- Mounts a lift motor on the end of a drone's boom. 240 a year.
- Datum: boom axis below the motor; x sideways, y toward the wing, z up.
- The boom is a 16 mm square carbon tube with 1 mm walls. It ends at y = 22. Where a bolt clamps it, an aluminium sleeve inside keeps it from being crushed.
- The motor face is centred at z = 21 and leans 8° toward +x. The motor is 42 mm across, with four M3 threads on a 25 mm circle, and its shaft end needs a 12 mm recess 2.5 deep. Three 3 mm leads leave toward the wing.
- Covers round the motor leave a 36.6 mm opening.
- An end cap is screwed on with M3: from both sides at y = -24, z = 7, where it expects faces at x = ±10, and from above at y = -28, on a face at z = 12.
- Loads: 30 N of thrust, 0.7 N m of torque.
- The motor must be replaceable.

The lean is what matters most, because it sets the direction of thrust. I mill the seat from solid 6061-T6, so the motor face and the channel that sits on the boom are cut true to each other.

The pad is 35 mm across, inside the covers' opening, and 4 mm thick. An 8 mm spine carries it, with a window on each side through which the motor's screws go in from below. The windows' corners have a 6 mm radius for a stout cutter. A 10 mm slot from y = 11 takes the leads away from those screws.

Behind the pad, a 4 mm roof lies on the boom, with 1.9 mm flanks that stop the seat turning. Two M3 bolts at y = 29 and 42 come up through the boom into the roof. Thrust prying about the far one loads the near one with 30 x 42 / 13 = 97 N, which M3 threads in a 4 mm roof hold easily. In front, a 20 mm wide nose carries the cap's threads.

The part in build123d (millimetres):

```python
"""Motor seat A."""

import math
from build123d import *

ROTOR_CANT = 8
TUBE = 16
TUBE_PLAY = 0.2
PAD_D = 35
PAD_TOP = 21
PAD_THICK = 4
SEAT_HALF, SEAT_NOSE, SEAT_TAIL, SEAT_BOLTS = 10, -33, 47, (29, 42)
SEAT_TOP, SEAT_FOOT, LUG_FOOT, POST_TOP, POSTS, BRIDGE = 12, 0, 3.5, 15.5, (-20, 22), 12.5
SEAT_SPINE, SEAT_CORNER, CHANNEL_START = 8, 6, 16  # the web that carries the pad; the mill's radius beside it and at the end of the tube's channel
LEAD_SLOT, LEAD_SLOT_START, SHAFT_HOLE, SHAFT_ROOM, CAP_THREAD = 10, 11, 12, 2.5, 6
CAP_SIDE_SCREW, CAP_TOP_SCREW = (-24, 7, 19.4), (-28, 15.6)  # y, z; y; the last of each is where the screw's head bears in the cap, and shapes nothing here
MOTOR_PCD = 25
ON_FLOOR = (Align.CENTER, Align.CENTER, Align.MIN)


def sin(degrees):
    return math.sin(math.radians(degrees))


def cos(degrees):
    return math.cos(math.radians(degrees))


def block(x0, x1, y0, y1, z0, z1, on=Plane.XY):
    return Solid.make_box(x1 - x0, y1 - y0, z1 - z0, Plane((x0, y0, z0))).moved(Location(on))


def rod(d, start, end):
    way = Vector(end) - Vector(start)
    return Solid.make_cylinder(d / 2, way.length, Plane(start, z_dir=way))


def seat_plan():
    """A motor seat seen from above: a bar along the boom with the round pad."""
    with BuildSketch() as plan:
        with Locations((0, (SEAT_NOSE + SEAT_TAIL) / 2)):
            RectangleRounded(2 * SEAT_HALF, SEAT_TAIL - SEAT_NOSE, 2)
        Circle(PAD_D / 2)
        fillet(plan.vertices().filter_by(lambda v: abs(v.Y) < PAD_D / 2 and abs(abs(v.X) - SEAT_HALF) < 0.01), 3.2)
    return plan.sketch


def pad_plane(lean):
    return Plane((0, 0, PAD_TOP), x_dir=(cos(ROTOR_CANT), 0, -lean * sin(ROTOR_CANT)), z_dir=(lean * sin(ROTOR_CANT), 0, cos(ROTOR_CANT)))


lean = 1

slot, pad = (TUBE + TUBE_PLAY) / 2, pad_plane(lean)
with BuildPart() as part:
    extrude(Plane.XY.offset(SEAT_FOOT) * seat_plan(), POST_TOP - SEAT_FOOT)
    Cylinder(PAD_D / 2, PAD_TOP + 5, align=ON_FLOOR)
    add([block(-20, 20, POSTS[1], 60, SEAT_TOP, 30), block(-20, 20, -40, POSTS[0], SEAT_TOP, 30)], mode=Mode.SUBTRACT)
    add(block(-20, 20, -40, POSTS[1], -10, LUG_FOOT), mode=Mode.SUBTRACT)
    with BuildSketch(Plane.XY.offset(TUBE / 2)):  # over the 16 mm tube
        with Locations((0, CHANNEL_START)):
            RectangleRounded(2 * slot, 60, SEAT_CORNER, align=(Align.CENTER, Align.MIN))
    extrude(amount=-20, mode=Mode.SUBTRACT)
    add(block(-30, 30, -30, 30, 0, 10, pad), mode=Mode.SUBTRACT)
    with BuildSketch(pad.offset(-PAD_THICK)):  # a window for the motor's screws on each side of the spine
        with GridLocations(SEAT_SPINE + 30, 0, 2, 1):
            RectangleRounded(30, 2 * BRIDGE, SEAT_CORNER)
    extrude(amount=-25, mode=Mode.SUBTRACT)
    with BuildSketch(Plane.XY.offset(SEAT_TOP)):  # for the motor's leads
        with Locations((0, LEAD_SLOT_START)):
            RectangleRounded(LEAD_SLOT, 30, 3, align=(Align.CENTER, Align.MIN))
    extrude(amount=20, mode=Mode.SUBTRACT)
    with Locations(pad):
        Cylinder(SHAFT_HOLE / 2, 2 * SHAFT_ROOM, mode=Mode.SUBTRACT)
        with PolarLocations(MOTOR_PCD / 2, 4, 45):
            Cylinder(1.7, 20, mode=Mode.SUBTRACT)
    add([rod(3, (0, y, 0), (0, y, 20)) for y in SEAT_BOLTS], mode=Mode.SUBTRACT)  # M3: the bolts draw the roof onto the tube
    for way in (1, -1):  # M3 for the cap
        add([rod(d, (way * 20, *CAP_SIDE_SCREW[:2]), (way * (SEAT_HALF - deep), *CAP_SIDE_SCREW[:2])) for d, deep in ((3, CAP_THREAD), (2.5, CAP_THREAD + 1.5))], mode=Mode.SUBTRACT)
    add(rod(3, (0, CAP_TOP_SCREW[0], 0), (0, CAP_TOP_SCREW[0], 20)), mode=Mode.SUBTRACT)

result = part.part
```
